Design the toothed pulley for a robot's rubber track. The same piece serves front and rear on both sides, 40 a year. Axial sizes start at the face toward the hull.

- Track: 64 wide, its middle at 30. Its smooth inside runs at radius 78. Round lugs of radius 5 and 15 long lie along both edges, 20 apart on the pitch line. Guide horns between them are 10 high and 10 wide at the foot.
- One turn moves the track 500 mm.
- Two ball bearings, 62 outside and 12 wide, start at 3 and 37. Their outer rings turn with the pulley and must stay tight at 70 °C.
- A drive flange lies on a face at 53, with six M5 screws at radius 36.5. Peak torque is 28 N m.
- A hex key must reach M5 screws behind the pulley, 48 from the axis, whose heads reach to 2.
- A landing loads the rim with 1,620 N.
- Mud and water reach it.

500 mm at a 20 mm pitch gives 25 gaps. They are 11 mm round cuts centred on radius 78, so each lug has 0.5 mm of room all round. At 40 a year I turn the pulley from a sawn 6061 disc and mill web and gaps from both sides.

The horns run in a groove 12 wide and 11 deep. The rim is only 8 thick, so a deeper band keeps 3 mm of metal under the groove. A 4 mm web joins rim and hub. Its six 20 mm holes, at radius 53, let the key through.

The bearing seat is 0.04 under size. Between 20 and 70 °C aluminium outgrows the steel ring by 62 × 11e-6 × 50 = 0.034 mm, so at nominal sizes a little grip remains; tolerances can use it up. A bearing's outer ring may be 0.013 under size, and 0.040 - 0.013 - 0.034 leaves it 0.007 mm loose at 70 °C, even in an exact bore. The press fit alone would therefore miss the need, so both outer rings are also bonded into their seats, with a retaining compound rated for at least 120 °C. It is of medium strength, so that worn bearings can still be pressed out. Seats and rings are degreased, the compound goes on the cold rings, and the pulley is warmed to 100 °C. Its bore then grows by 62 × 23e-6 × 80 = 0.114 mm, so the rings slide in without wiping the compound off. The hub widens to radius 42 on the outer side, which leaves 3 mm of wall on both sides of the flange's M5 threads.

The part in build123d (millimetres):

```python
"""Pulley."""

from math import cos, hypot, radians, sin, tan
from build123d import *

LIGHT_PRESS = 0.04  # of the bearings' outer rings, which are also bonded in: retaining compound, medium strength, for 120 C or more
PITCH = {3: 0.5, 4: 0.7, 5: 0.8, 6: 1, 10: 1.5}
TAP_DRILL = {3: 2.5, 4: 3.3, 5: 4.2, 6: 5}
DRILL_POINT = 140
PULLEY_TEETH = 25
PULLEY_R = 78
GAP_R = 5.5
HORN_H = 10
HORN_FOOT = (14, 10)
PULLEY_W, PULLEY_RIM, PULLEY_WEB, PULLEY_HUB_H = 60, 70, 4, 53
PULLEY_HUBS, PULLEY_HOLES = (35.5, 42), (6, 53, 20)  # hub radii; holes, through which a key reaches the screws behind
GUIDE_W, GUIDE_DEPTH, GUIDE_WALL = HORN_FOOT[1] + 2, HORN_H + 1, 3  # the horns' groove: width, depth, metal left round it
BIG_BEARING = (40, 62, 12)
BIG_LIP = 3
FLANGE_SCREW_R = 36.5
DOWN = (Align.CENTER, Align.CENTER, Align.MAX)


def polar(r, angle, about=(0, 0)):
    return about[0] + r * cos(radians(angle)), about[1] + r * sin(radians(angle))


def circle_of(r, count, start=0, about=(0, 0)):
    return [polar(r, start + 360 * k / count, about) for k in range(count)]


def level(z, points):
    """Places on the level z that look up."""
    return [Pos(x, y, z) for x, y in points]


def chamfered(points):
    """An outline of (r, z) corners; a third number is that corner's chamfer."""
    out = []
    for k, p in enumerate(points):
        if len(p) == 2:
            out.append(p)
            continue
        for q in (points[k - 1], points[(k + 1) % len(points)]):
            share = p[2] / hypot(q[0] - p[0], q[1] - p[1])
            out.append((p[0] + (q[0] - p[0]) * share, p[1] + (q[1] - p[1]) * share))
    return out


def half_section(points):
    with BuildSketch(Plane.XZ) as section:
        with BuildLine():
            Polyline(chamfered(points), close=True)
        make_face()
    return section.sketch


def turn(points, mode=Mode.ADD):
    revolve(half_section(points), Axis.Z, mode=mode)


def drill(places, d, depth, mode=Mode.SUBTRACT):
    with Locations(*places):
        Cylinder(d / 2, depth, align=DOWN, mode=mode)


def blind(places, d, depth):
    """Drilled holes that end in the drill's point."""
    drill(places, d, depth)
    point = d / 2 / tan(radians(DRILL_POINT / 2))
    with Locations(*[p * Pos(0, 0, -depth) for p in places]):
        Cone(0, d / 2, point, align=DOWN, mode=Mode.SUBTRACT)


def tapped(places, m, depth):
    blind(places, TAP_DRILL[m], depth + 2.5 * PITCH[m])
    drill(places, m, depth)


def ring_groove(floor, r, z0, z1):
    turn([(floor, z0), (r + 1, z0), (r + 1, z1), (floor, z1)], Mode.SUBTRACT)


PULLEY_PROFILE = [(BIG_BEARING[1] / 2 - 2.5, 0), (PULLEY_R, 0), (PULLEY_R, PULLEY_W), (PULLEY_RIM, PULLEY_W), (PULLEY_RIM, PULLEY_HUB_H),
                  ((BIG_BEARING[1] - LIGHT_PRESS) / 2, PULLEY_HUB_H, 0.8), ((BIG_BEARING[1] - LIGHT_PRESS) / 2, BIG_LIP), (BIG_BEARING[1] / 2 - 2.5, BIG_LIP)]
PULLEY_FLOORS = ((PULLEY_W - PULLEY_WEB) / 2, (PULLEY_W + PULLEY_WEB) / 2)
GUIDE_R, GUIDE_SIDES = PULLEY_R - GUIDE_DEPTH, ((PULLEY_W - GUIDE_W) / 2, (PULLEY_W + GUIDE_W) / 2)
BAND_R, BAND_SIDES = GUIDE_R - GUIDE_WALL, (GUIDE_SIDES[0] - GUIDE_WALL, GUIDE_SIDES[1] + GUIDE_WALL)  # the rim is deeper round the groove
FLANGE_SCREWS = circle_of(FLANGE_SCREW_R, 6)
FLANGE_TAP = 13
PULLEY_GAPS = circle_of(PULLEY_R, PULLEY_TEETH, 180)

with BuildPart() as pulley:
    turn(PULLEY_PROFILE)
    for hub, face, band, floor in zip(PULLEY_HUBS, (0, PULLEY_W), BAND_SIDES, PULLEY_FLOORS):
        turn([(hub, face), (PULLEY_RIM, face), (PULLEY_RIM, band), (BAND_R, band), (BAND_R, floor), (hub, floor)], Mode.SUBTRACT)
    ring_groove(GUIDE_R, PULLEY_R, *GUIDE_SIDES)
    drill(level(PULLEY_W, PULLEY_GAPS), 2 * GAP_R, PULLEY_W)
    drill(level(PULLEY_W, circle_of(PULLEY_HOLES[1], PULLEY_HOLES[0], 30)), PULLEY_HOLES[2], PULLEY_W)
    tapped(level(PULLEY_HUB_H, FLANGE_SCREWS), 5, FLANGE_TAP)

result = pulley.part
```
